We need a hold-down for a sealed battery that lies in a well in a robot's deck. The battery weighs 2.65 kg and is 151 mm long and 94 mm wide. Its top stands 15 mm above the seat where your part lands. That seat has two M4 threads, 95 mm to either side of the battery's middle, along its length.

Batteries vary by 2 mm either way in height. Self-adhesive foam tape, 20 mm wide and 6 mm thick, is in stock to take that up. If the robot is turned over in transport, the battery hangs from this part with its full 26 N. A technician removes it from above with one hex key at every battery change. The place is dry and indoors. We need 20 a year.

The battery has to be held without rattling, whatever its exact height. A strip across the top with a foot at each end does this with two screws.

I laser it from 1.5 mm 5052 aluminium, 20 mm wide to match the tape, and make four bends with a 1.5 mm inside radius. The underside of the bridge lies 23 mm above the seat, 8 mm over a nominal battery, and carries two layers of the tape, 12 mm in all. These are squeezed by 2 mm on the lowest battery, 4 mm on a nominal one and 6 mm on the highest. A single layer, under a bridge 19 mm above the seat, is not enough: over a battery 2 mm low the gap is then 6 mm as well, so the foam only touches it, without any pressure, and the battery can rattle.

The legs stand 158 mm apart inside, which leaves 3.5 mm at each end of the battery. The feet have 4.5 mm holes on a 190 mm pitch.

Hanging upside down, 26 N spread over 160 mm gives 26 x 160 / 8 = 520 N mm. The section modulus is 7.5 mm³, so the stress is 69 MPa, well under the alloy's yield of about 190.

CAD program (CadQuery, mm):

```python
"""Battery strap. z = 0 is the underside of the bridge; the feet stand on the seat at z = -23."""

import cadquery as cq

SKIN = 1.5
THIN = 2
PLATE = 3
CLEAR = {2.9: 3.2, 3: 3.4, 4: 4.5, 4.2: 4.5, 5: 5.5, 6: 6.6, 8: 9}  # clearance holes
DECK_Z = 100
BATTERY_L = 151
BATTERY_W = 65
BATTERY_Z = 55
CRADLE_PITCH = 190
STRAP_W = 20
FOAM_T = 6
FOAM_SQUEEZE = 2  # of each layer, on a nominal battery
FOAM_LAYERS = 2  # a single one would not press on a battery that is 2 low

top, leg = BATTERY_L / 2 + 2, BATTERY_Z + BATTERY_W + FOAM_LAYERS * (FOAM_T - FOAM_SQUEEZE) - DECK_Z - PLATE - THIN - 3 * SKIN
strap = (
    cq.Workplane("XZ")
    .hLine(top)
    .tangentArcPoint((SKIN, -SKIN))
    .vLine(-leg)
    .tangentArcPoint((2 * SKIN, -2 * SKIN))
    .hLine(20)
    .vLine(SKIN)
    .hLine(-20)
    .tangentArcPoint((-SKIN, SKIN))
    .vLine(leg)
    .tangentArcPoint((-2 * SKIN, 2 * SKIN))
    .hLineTo(0)
    .close()
    .extrude(STRAP_W / 2, both=True)
    .mirror("YZ", union=True)
)
strap = (
    strap.copyWorkplane(cq.Workplane("XY", origin=(0, 0, -leg - 2 * SKIN)))
    .rarray(CRADLE_PITCH, 1, 2, 1)
    .hole(CLEAR[4])
)

result = strap
```
